Through this part people read a turning dial, 42 mm across, on top of a valve actuator that is hosed down, sometimes lies under a metre of water, and stands at -20 to 50 °C. It rests on a rubber ring of 46 mm bore and 66 mm outside, and a steel ring of the same bore and outside, with four M3 screws on a 56 mm circle, clamps it from above. Taking the rubber's top face as zero, the dial's face lies at -2.4 mm, but the head of its central screw, 8 mm across, turns with its top at +0.7 mm; each of the 3,000 actuators built in a year takes one.

A flat pane would foul the dial's screw, whose head stands 0.7 mm above the seat. I raise the middle into a dome with 5.5 mm of height inside, which leaves 4.8 mm over the head. Water also runs off it.

The dome is 45 mm across at its foot, so it passes through the 46 mm clamping ring with 0.5 mm all round. The flat flange is 66 mm across, as wide as the rubber, with four 3.4 mm holes for the screws.

Polycarbonate is clear and takes knocks that would break acrylic or glass. Moulding gives the dome its polish straight from the tool; at 3,000 a year, milling and polishing each one would cost more.

The flange is 2 mm thick and the dome 1.8 to 2 mm, so the part cools evenly and the view isn't distorted by sink marks. A metre of water presses with 0.01 MPa × 1,660 mm² = 17 N, which is little for that wall.

CAD program (CadQuery, mm):

```python
"""Window."""

from math import asin, cos, radians, sin
import cadquery as cq

CLEAR = {2: 2.4, 3: 3.4, 4: 4.5, 5: 5.5, 6: 6.6, 8: 9}


def polar(r, angle, x=0):
    return (x + r * cos(radians(angle)), r * sin(radians(angle)))


def bolt_circle(d, count, start=0, x=0):
    return [polar(d / 2, start + 360 * k / count, x) for k in range(count)]


BEZEL_D = 66
SIGHT_D = 46
WINDOW_T = 2
DOME_H = 5.5
BEZEL_SCREWS = bolt_circle(56, 4, 45)

r = SIGHT_D / 2 - 0.5
ball = (r * r + DOME_H * DOME_H) / (2 * DOME_H)
half = asin(r / ball) / 2
mid_x = ball * sin(half)
mid_z = DOME_H - ball + ball * cos(half)

window = (
    cq.Workplane("XZ")
    .moveTo(r, 0)
    .lineTo(BEZEL_D / 2, 0)
    .lineTo(BEZEL_D / 2, WINDOW_T)
    .lineTo(r, WINDOW_T)
    .threePointArc((mid_x, WINDOW_T + mid_z), (0, WINDOW_T + DOME_H))
    .lineTo(0, DOME_H)
    .threePointArc((mid_x, mid_z), (r, 0))
    .close()
    .revolve(360, (0, 0), (0, 1))
)
screw_holes = (
    cq.Workplane("XY")
    .pushPoints(BEZEL_SCREWS)
    .circle(CLEAR[3] / 2)
    .extrude(WINDOW_T)
)

result = window.cut(screw_holes)
```
